This is the floor of an indoor power cabinet, 600 wide, 400 deep and 1,600 mm high. It joins two steel side walls and holds the cabinet to the building.

Datum: front lower edge, at mid-width; x to the right, y to the rear.

- Wall inner faces are at x = ±298.5. Each wall has 28 mm posts, front and rear. Their 1.5 mm thick returns start at x = ±272 and run 20 mm inward from the front and rear faces.
- M10 floor anchors stand at x = ±230, y = 45 and 355, tightened from inside.
- Three cable grommets for 40 mm holes sit at x = 0, 85 and 170, y = 105.
- Close the front and rear between the posts up to 50 mm; a door starts at 53 mm.
- A 250 N push at the cabinet's top pulls each of two anchors with 563 N.
- Dry indoor room; 2,000 a year.

The anchors set the thickness. I use 2.5 mm DC01 steel: bending stress falls with thickness squared, so 1.5 mm sheet would see 2.8 times as much. The bending round the anchors still needs a load test.

The front and rear fold up into 50 mm sills, each with a 20 mm return that stiffens its top edge. The sills are 544 mm long and fill the space between the posts. The floor itself runs on to the walls at ±298.5, so it can be welded to them. Four slots, 2 mm wide, let the 1.5 mm post returns pass.

Anchor holes are 14 mm, which gives an M10 bolt 2 mm a side for errors in the floor drilling. Their centres lie 25 mm from the sill returns, so a socket can reach the nuts.

The blank is laser cut. The returns are folded before the sills, and the piece is powder coated after welding.

The part in CadQuery (millimetres):

```python
"""Base."""

import cadquery as cq

WIDTH = 600
DEPTH = 400
T_FRAME = 1.5
T_BASE = 2.5
POST, RETURN, SILL = 28, 20, 50
OPEN, INSIDE = WIDTH / 2 - POST, WIDTH / 2 - T_FRAME
ANCHORS = [(x, y) for x in (-230, 230) for y in (45, 355)]  # M10 floor anchors: the cabinet is bolted down before it is used, and by the same holes to its pallet
CABLE_ENTRY_D = 40
FEED_ENTRIES = [(x, 105) for x in (0, 85, 170)]

holes = {14: ANCHORS, CABLE_ENTRY_D: FEED_ENTRIES}
t = T_BASE

# Folded channel with inward returns: bend radius t inside, 2 t outside
section = cq.Workplane("YZ", origin=(0, DEPTH / 2, SILL / 2))
inside = section.rect(DEPTH - 2 * t, SILL - 2 * t).extrude(OPEN, both=True).edges("|X").fillet(t)
mouth = (
    cq.Workplane("YZ", origin=(0, DEPTH / 2, SILL))
    .rect(DEPTH - 2 * RETURN, SILL)
    .extrude(OPEN, both=True)
)
p = (
    section.rect(DEPTH, SILL)
    .extrude(OPEN, both=True)
    .edges("|X")
    .fillet(2 * t)
    .cut(inside)
    .cut(mouth)
)

# Floor, running on into the posts as far as the walls
floor = cq.Workplane("XY").box(2 * INSIDE, DEPTH - 4 * t, t, centered=(True, False, False))
p = p.union(floor.translate((0, 2 * t, 0)))

slots = [(s * (OPEN + 1), y) for s in (-1, 1) for y in (0, DEPTH)]
p = p.cut(cq.Workplane("XY").pushPoints(slots).rect(2, 2 * RETURN + 2).extrude(SILL))
for d, points in holes.items():
    p = p.cut(cq.Workplane("XY").pushPoints(points).circle(d / 2).extrude(SILL))

result = p
```
